- Holds four dispersers upright in a moving cage. Each weighs 2 kg, turns with up to 0.3 N m, and must come out for service.
- Datum: the first disperser's axis, at the cage floor's top; y backward, x to the right.
- Axes at y = 0, 75, 150 and 225. Each has a neck of 42.96 diameter, 20 long, under a collar of 63 that rests on the seat. The probes, 18 in diameter, pass through the floor.
- Cage floor: slots for M5 screws at x = -22, y = -23, 50, 175 and 257, which allow 2 of setting each way along y.
- The right side is open for a key, above a lip that stands 7 high at x = 42.
- Room: walls at y = -37 and 269; keep clear of an air slot that ends at x = -37.
- The probes dip into wells with 3.5 to spare a side, so their spacing matters.
- 60 a year.

Four separate clamps would each need aligning. One bar of 6061 with its four seats bored in the same set-up keeps the 75 mm spacing by itself. It is 60 × 298 mm, and 20 mm thick like the necks are long.

The bores are 43 mm with a 0.5 mm lead-in. A slit 4 mm wide joins them from the first axis to the last, and three M6 screws between the bores draw it together, so each screw serves its two neighbours. They are turned from the open right side and lie 13 mm up, where their counterbores just clear the lip.

The four M5 threads that hold the bar to the floor are all left of the slit. The right half is therefore free to close. The solid ends beyond the outer bores keep both halves together. The bar is powder coated with the seats masked.

The part in CadQuery (millimetres):

```python
"""Drive seat. The first disperser's axis stands at x = 12, y = 87 here; z = 0 is the cage floor's top."""

import cadquery as cq

ROW_PITCH = 75
RACK_AT = (136.5, 199.5)
ROWS = [RACK_AT[1] + (k - 1.5) * ROW_PITCH for k in range(4)]
PROBE_X = 12
NECK_D = 43
SEAT, SEAT_SLIT, CLAMP_Z, CLAMP_THREAD = (60, 298, 20), 4, 13, 20
SEAT_SCREWS, CLAMPS_Y = [(-10, y) for y in (64, 137, 262, 344)], [y + ROW_PITCH / 2 for y in ROWS[:3]]
SEAT_Y = 204
PITCH = {3: 0.5, 4: 0.7, 5: 0.8, 6: 1}
CLEAR = {3: 3.4, 4: 4.5, 5: 5.5, 6: 6.6}
SINK = {4: (8, 4.5), 5: (9.5, 5.5), 6: (11, 6.5)}


def tapped(m, depth):
    """Blind tapped holes, drilled 2.5 pitches deeper than the thread."""
    core, drilled = m - PITCH[m], depth + 2.5 * PITCH[m]
    return (
        cq.Workplane("XZ")
        .polyline([
            (0, 0),
            (m / 2, 0),
            (m / 2, depth),
            (core / 2, depth),
            (core / 2, drilled),
            (0, drilled + 0.3 * core),
        ])
        .close()
        .revolve(360, (0, 0), (0, 1))
    )


side = PROBE_X + SEAT[0] / 2
lead = 0.5

seat = (
    cq.Workplane("XY")
    .box(*SEAT, centered=(True, True, False))
    .edges("|Z")
    .fillet(3)
    .translate((PROBE_X, SEAT_Y, 0))
)

# Bores with a lead-in chamfer.
seat = (
    seat.copyWorkplane(cq.Workplane("XY", origin=(0, 0, SEAT[2])))
    .pushPoints([(PROBE_X, y) for y in ROWS])
    .cskHole(NECK_D, NECK_D + 2 * lead, 90)
)

slit = (
    cq.Workplane("XY")
    .box(SEAT_SLIT, ROWS[-1] - ROWS[0], SEAT[2], centered=(True, True, False))
    .translate((PROBE_X, (ROWS[0] + ROWS[-1]) / 2, 0))
)
seat = seat.cut(slit)

seat = (
    seat.copyWorkplane(cq.Workplane("YZ", origin=(side, 0, 0)))
    .pushPoints([(y, CLAMP_Z) for y in CLAMPS_Y])
    .cboreHole(CLEAR[6], *SINK[6], depth=SEAT[0] / 2)
)

clamp_thread = tapped(6, CLAMP_THREAD).rotate((0, 0, 0), (0, 1, 0), -90)
for y in CLAMPS_Y:
    seat = seat.cut(clamp_thread.translate((PROBE_X, y, CLAMP_Z)))

seat_thread = tapped(5, 12)
for x, y in SEAT_SCREWS:
    seat = seat.cut(seat_thread.translate((x, y, 0)))

result = seat
```
